The wrist body swings ±115° between two fork legs and carries the tool's drive. Origin: where the wrist axes cross; y along the swing axis, x forward.

- Legs: inner faces at y ±50. The fork's back lies 70 mm behind the origin, sloping to nearly 90 at its upper and lower edges.
- Swing drive: output face at y 31, diameter 37.94, eight M4 threads on a 23 mm circle and two 4 mm pins 31 mm apart. A fixed 63 mm housing surrounds it. Its screws come from inside the wrist.
- Opposite: a bearing carrier seats at y −40, with a 60 mm flange, a 38 mm spigot and six M4 on 50 mm.
- Front: the tool drive's 79 mm flange seats at x 81, eight M4 on 71 mm; an 80 mm nose starts at x 95.
- Zero: a 4 mm pin through the swing drive's leg enters the wrist's side 50 mm behind the origin and holds the swing at 0°.
- Two bevel gears, 32 mm across, run in grease round the origin.

Peak swing torque is 56 N m. Weight here costs payload. 400 a year.

It is a gearbox at the far end of an arm, so it should be light, closed and accurate on three faces. A cored A356 sand casting can do that, with walls of about 7 mm above, below, behind and at the sides, and the bores machined from three sides. Solid metal round the two seats, 27 mm thick at the swing drive and 20 mm at the carrier, would weigh 0.37 kg more. So the gear room's core runs on in front of and behind both seats and leaves 7 mm at the sides and round the bores, with a boss behind the zeroing pin's hole, joined to the bore's wall. Straight above and below the seats the metal stays, as only 3 to 6 mm would be left there for the core's sand. Grease in the added room gives back 0.12 kg at most.

- It is 96 mm wide, which leaves 2 mm to each leg. The tail is rounded to radius 64, so it clears the fork's back at every angle.
- Behind the swing drive is an 8 mm web for its screws. Friction carries the torque: 8 × 5,000 N × 0.15 × 0.0115 m = 69 N m, above the 56 peak.
- That pilot is bored to 38.04 mm, 0.1 over the output, so the pins locate it and the pilot doesn't fight them.
- The front bore is 79 mm and leaves about 8 mm of wall at the sides.
- A boss in the gear room keeps the carrier's M4 holes blind, so grease can't leak along the threads.
- Two M8 holes underneath let grease in and out.

CAD program (build123d, mm):

```python
"""Wrist body. Its front looks toward -x here, so the brief's x 81 is -81. J5 is the swing, J6 the tool's turn."""

import math
from functools import cache
from typing import NamedTuple
from build123d import *

STOCK = 2.5  # on cast faces that are machined
DRAFT = 1.2
LEAD_IN = 0.6  # chamfer at the mouth of each seat
CUTTER_CORNER = 10  # radius that the mill leaves in a faced pocket
PITCH = {3: 0.5, 4: 0.7, 5: 0.8, 6: 1, 8: 1.25, 10: 1.5, 12: 1.75}
TAP_DRILL = {3: 2.5, 4: 3.3, 5: 4.2, 6: 5, 8: 6.8, 10: 8.5, 12: 10.2}
CLEAR = {3: 3.4, 4: 4.5, 5: 5.5, 6: 6.6, 8: 9, 10: 11, 12: 13.5}
DRILL_POINT = 140


def down(z, x=0, y=0):
    return Plane((x, y, z), (1, 0, 0), (0, 0, -1))


def far(y, x=0, z=0):
    return Plane((x, y, z), (1, 0, 0), (0, 1, 0))


def near(y, x=0, z=0):
    return Plane((x, y, z), (1, 0, 0), (0, -1, 0))


def front(x, y=0, z=0):
    return Plane((x, y, z), (0, 1, 0), (-1, 0, 0))


def polar(radius, angle):
    return radius * math.cos(math.radians(angle)), radius * math.sin(math.radians(angle))


def slip(d):
    """A spigot that slides into a bore of d."""
    return d - (0.06 if d < 100 else 0.1)


def ring(count, circle, first=None):
    """Evenly spaced points on a bolt circle; they straddle the x axis unless the first angle is given."""
    return [polar(circle / 2, (180 / count if first is None else first) + 360 * k / count) for k in range(count)]


def corners(width, height):
    return [(a * width / 2, b * height / 2) for a, b in ((1, 1), (-1, 1), (-1, -1), (1, -1))]


class Holes(NamedTuple):
    """Like holes that enter a face. kind: drill and thread go through; tap, ream and spot are blind. sink: a counterbore's diameter and depth."""
    face: Plane
    points: list
    d: float
    depth: float
    kind: str = "drill"
    sink: tuple = ()
    rise: float = 0  # metal that may stand above the face

    def places(self, lift=0):
        return [self.face.location * Pos(x, y, lift) for x, y in self.points]

    def seats(self):
        return self.places(-self.sink[1] if self.sink else 0)

    def drilled(self):
        """Diameter and full-diameter depth of the drill."""
        if self.kind == "tap":
            return TAP_DRILL[self.d], self.depth + 2.5 * PITCH[self.d]
        if self.kind == "ream":
            return self.d - 0.2 if self.d < 13 else round(self.d) - 0.5, self.depth + 1.5
        return (TAP_DRILL[self.d] if self.kind == "thread" else self.d), self.depth

    def from_behind(self, wall):
        """The same holes, drilled from the other side of a wall."""
        face = Plane(self.face.origin - self.face.z_dir * wall, self.face.x_dir, -self.face.z_dir)
        return Holes(face, [(x, -y) for x, y in self.points], self.d, self.depth, self.kind)

    def spot_faces(self):
        return Holes(self.face, self.points, *self.sink, "spot")

    def threads(self):
        return [{"male": False, "d": self.d, "pitch": PITCH[self.d], "from": list(a.position), "to": list(b.position)}
                for a, b in zip(self.places(), self.places(-self.depth))]


class Seat(NamedTuple):
    """A stepped bore: (diameter, depth) from the face inward. rim: the diameter that is faced round it. cored: how many steps are cast."""
    face: Plane
    steps: list
    rim: float = 0
    cored: int = 9

    def stages(self):
        """Each step as (diameter, start, end, lead-in)."""
        starts = [0] + [depth for _, depth in self.steps]
        return [(d, start, end, LEAD_IN * (end - start > 2.5)) for (d, end), start in zip(self.steps, starts)]


class Facing(NamedTuple):
    """A milled flat, centred on its face."""
    face: Plane
    width: float
    height: float
    rise: float = 2 * STOCK


def outline(points, on=Plane.XY):
    """A polygon on a plane; a third number rounds that corner."""
    area = sum(a[0] * b[1] - a[1] * b[0] for a, b in zip(points, points[1:] + points[:1]))
    with BuildSketch() as s:
        Polygon(*[p[:2] for p in (points if area > 0 else points[::-1])], align=None)
        for x, y, radius in (p for p in points if len(p) > 2):
            fillet(s.vertices().sort_by_distance((x, y, 0))[0], radius)
    return on * s.sketch


def prism(points, on, length, taper=0):
    with BuildPart() as p:
        extrude(outline(points, on), length, dir=on.z_dir, taper=taper)
    return p.part


def revolved(points, on=Plane.XY):
    with BuildPart() as p:
        revolve(outline(points, Plane.XZ), Axis.Z)
    return on.location * p.part


def drill(*groups):
    for g in groups:
        top, mouth = g.rise + 0.1, (g.sink or (g.d, 0))[0] / 2
        shape = [(0, top), (mouth, top)] + ([(mouth, -g.sink[1]), (g.d / 2, -g.sink[1])] if g.sink else []) + [(g.d / 2, -g.depth)]
        d, depth = g.drilled()
        if g.kind in ("tap", "ream"):
            shape += [(d / 2, -g.depth), (d / 2, -depth), (0, -depth - d / 2 / math.tan(math.radians(DRILL_POINT / 2)))]
        else:
            shape += [(0, -g.depth)]
        tool = revolved(shape)
        add([place * tool for place in g.places()], mode=Mode.SUBTRACT)


def bore(*seats):
    for s in seats:
        first = s.steps[0][0] / 2 + LEAD_IN
        shape = [(0, 2 * STOCK), (s.rim / 2 or first, 2 * STOCK)] + ([(s.rim / 2, 0)] if s.rim else [])
        for d, start, end, lead in s.stages():
            shape += ([(d / 2 + lead, -start)] if lead else []) + [(d / 2, -start - lead), (d / 2, -end)]
        add(revolved(shape + [(0, -end)], s.face), mode=Mode.SUBTRACT)


def core(*seats):
    """The cored holes that the seats are bored from."""
    for s in seats:
        shape, level = [(0, 2 * STOCK)], -2 * STOCK
        for k, (d, depth) in enumerate(s.steps[:s.cored]):
            floor = depth if k == len(s.steps) - 1 else depth - STOCK
            shape += [(d / 2 - STOCK, -level), (d / 2 - STOCK, -floor)]
            level = floor
        add(revolved(shape + [(0, -level)], s.face), mode=Mode.SUBTRACT)


def face_off(*flats):
    for f in flats:
        add(prism([(*c, CUTTER_CORNER) for c in corners(f.width, f.height)], f.face, f.rise), mode=Mode.SUBTRACT)


class Reducer(NamedTuple):
    """Along z from the output face: the case's flange lies from flange[0] to flange[1]."""
    length: float
    output: float
    body: float
    outer: float
    flange: tuple
    case_bolts: list
    case_screw: int
    output_bolts: list
    output_screw: int
    ratio: float


WRIST_REDUCER = Reducer(37, 38, 63, 79, (27, 35), ring(8, 71), 4, ring(8, 23), 4, 0)  # strain wave size 17
WRIST_DOWEL, WRIST_DOWEL_LENGTH, WRIST_DOWELS = 4, 8, ring(2, 31, 0)  # in the outputs of J5 and J6: a round dowel, then a diamond pin
WRIST_PILOT = slip(WRIST_REDUCER.output) + 0.1  # leads each of these outputs onto its two pins
SMALL_ZERO_PIN = 4
GLAND_WIDTH = 2.6
GLAND_DEPTH = 1.5
PLUG = 8
ALU_WALL = 6
FORK_SEAT = 58
J5_ZERO_R = 50
WRIST_SIDE, WRIST_HALF, WRIST_FRONT, WRIST_TAIL, WRIST_EDGE = 48, 50, -94.5, 64, 5
J5_OUTPUT_Y = FORK_SEAT - WRIST_REDUCER.flange[0]
J5_WEB = 8
ADAPTER_FLANGE = 6
WRIST_RING = 53
J6_OUTPUT = 122  # from the wrist centre
J6_SEAT_X = J6_OUTPUT - WRIST_REDUCER.flange[1] - ADAPTER_FLANGE
CARRIER_SEAT = 40
CARRIER_FLANGE = 60
CARRIER_SPIGOT = 38
CARRIER_BOLTS = ring(6, 50)
CARRIER_WALL, CARRIER_BOSS = 12, 3  # the wall under the carrier, and a boss in the gear room that keeps its screw holes blind
SEAT_TIE = 48  # width of the metal that stays above and below both side seats, where the core would be too thin
ZERO_BOSS = (32, 16, 17)  # keeps the zeroing pin's hole blind and reaches the bore's wall: along x, high, and deep from the wrist's side
WRIST_J5_SEAT = Seat(far(WRIST_SIDE), [(WRIST_REDUCER.body + 3, WRIST_SIDE - J5_OUTPUT_Y - 2), (WRIST_PILOT, WRIST_SIDE - J5_OUTPUT_Y)], 0, 1)
J5_OUTPUT_HOLES = Holes(near(J5_OUTPUT_Y - J5_WEB), WRIST_REDUCER.output_bolts, CLEAR[4], J5_WEB + 1)
J5_DOWEL_HOLES = Holes(far(J5_OUTPUT_Y), WRIST_DOWELS, WRIST_DOWEL, WRIST_DOWEL_LENGTH / 2, "ream")
WRIST_ZERO_HOLE = Holes(far(WRIST_SIDE, J5_ZERO_R), [(0, 0)], SMALL_ZERO_PIN, 8, "ream")
WRIST_CARRIER_SEAT = Seat(near(-WRIST_SIDE), [(CARRIER_FLANGE + 1, WRIST_SIDE - CARRIER_SEAT), (CARRIER_SPIGOT + 2 * GLAND_WIDTH, WRIST_SIDE - CARRIER_SEAT + GLAND_DEPTH), (CARRIER_SPIGOT, WRIST_SIDE - CARRIER_SEAT + CARRIER_WALL + CARRIER_BOSS + 2)])
J5_SCREW_FLAT = Holes(near(J5_OUTPUT_Y - J5_WEB - 2), [(0, 0)], 32, 2, "spot")
CARRIER_TAPS = Holes(near(-CARRIER_SEAT), CARRIER_BOLTS, 4, 9, "tap")
WRIST_NOSE_FLAT = Facing(front(WRIST_FRONT), 2 * WRIST_SIDE + 20, 2 * WRIST_HALF + 20)
WRIST_J6_SEAT = Seat(WRIST_NOSE_FLAT.face, [(WRIST_REDUCER.outer, -WRIST_FRONT - J6_SEAT_X), (WRIST_RING + 2 * GLAND_WIDTH, GLAND_DEPTH - WRIST_FRONT - J6_SEAT_X), (44, 33)])
J6_CASE_TAPS = Holes(front(-J6_SEAT_X), WRIST_REDUCER.case_bolts, 4, 11, "tap")
WRIST_PLUG_HOLES = Holes(down(-WRIST_HALF), [(-30, 0), (15, 0)], PLUG, 10, "thread", rise=1)  # grease in and out
WRIST_PIN_HOLE = Holes(near(-WRIST_SIDE, -84), [(0, 0)], 4, 4, "ream")


@cache
def wrist_skin():
    h, x0 = WRIST_HALF + 0.5, WRIST_FRONT - STOCK - 1
    with BuildSketch(near(0)) as s:
        Circle(WRIST_TAIL)
        with Locations((x0, 0)):
            Rectangle(-x0, 2 * h, align=(Align.MIN, Align.CENTER))
        Rectangle(400, 2 * h, mode=Mode.INTERSECT)
        fillet(s.vertices().group_by(Axis.X)[-1], 20)
    with BuildPart() as p:
        extrude(s.sketch, WRIST_SIDE, taper=DRAFT)
        fillet(p.edges().group_by(Axis.Y)[0].filter_by(lambda e: e.center().X > WRIST_FRONT), WRIST_EDGE)
        mirror(about=Plane.XZ)
    return p.part


def gear_room():
    """The core round the gears. It runs on in front of and behind both side seats, and leaves a wall at the sides and round their bores."""
    wall = ALU_WALL + 1
    y, z = WRIST_SIDE - wall, WRIST_HALF - wall
    with BuildPart() as p:
        add(prism([(-64, -z, 8), (34, -z, 10), (56, -16, 10), (56, 16, 10), (34, z, 10), (-64, z, 8)], near(y), 2 * y))
        for seat, floor in ((WRIST_J5_SEAT, far(J5_OUTPUT_Y - J5_WEB - 2)), (WRIST_CARRIER_SEAT, near(CARRIER_WALL - CARRIER_SEAT))):
            add(Solid.make_cylinder(seat.steps[0][0] / 2 + wall, WRIST_SIDE, floor), mode=Mode.SUBTRACT)
            add(prism(corners(SEAT_TIE, 2 * WRIST_HALF), floor, WRIST_SIDE), mode=Mode.SUBTRACT)
        add(prism(corners(*ZERO_BOSS[:2]), near(WRIST_SIDE, J5_ZERO_R), ZERO_BOSS[2]), mode=Mode.SUBTRACT)
    return p.part


@cache
def wrist_casting():
    with BuildPart() as p:
        add(wrist_skin())
        add(gear_room(), mode=Mode.SUBTRACT)
        add(Solid.make_cone(CARRIER_FLANGE / 2 + CARRIER_BOSS, CARRIER_FLANGE / 2, CARRIER_BOSS, far(CARRIER_WALL - CARRIER_SEAT)))
        core(WRIST_J5_SEAT, WRIST_CARRIER_SEAT, WRIST_J6_SEAT)
    return p.part


with BuildPart() as p:
    add(wrist_casting())
    face_off(WRIST_NOSE_FLAT)
    bore(WRIST_J5_SEAT, WRIST_CARRIER_SEAT, WRIST_J6_SEAT)
    drill(J5_SCREW_FLAT, J5_OUTPUT_HOLES, J5_DOWEL_HOLES, CARRIER_TAPS, J6_CASE_TAPS, WRIST_PLUG_HOLES, WRIST_PIN_HOLE, WRIST_ZERO_HOLE)

result = p.part
```
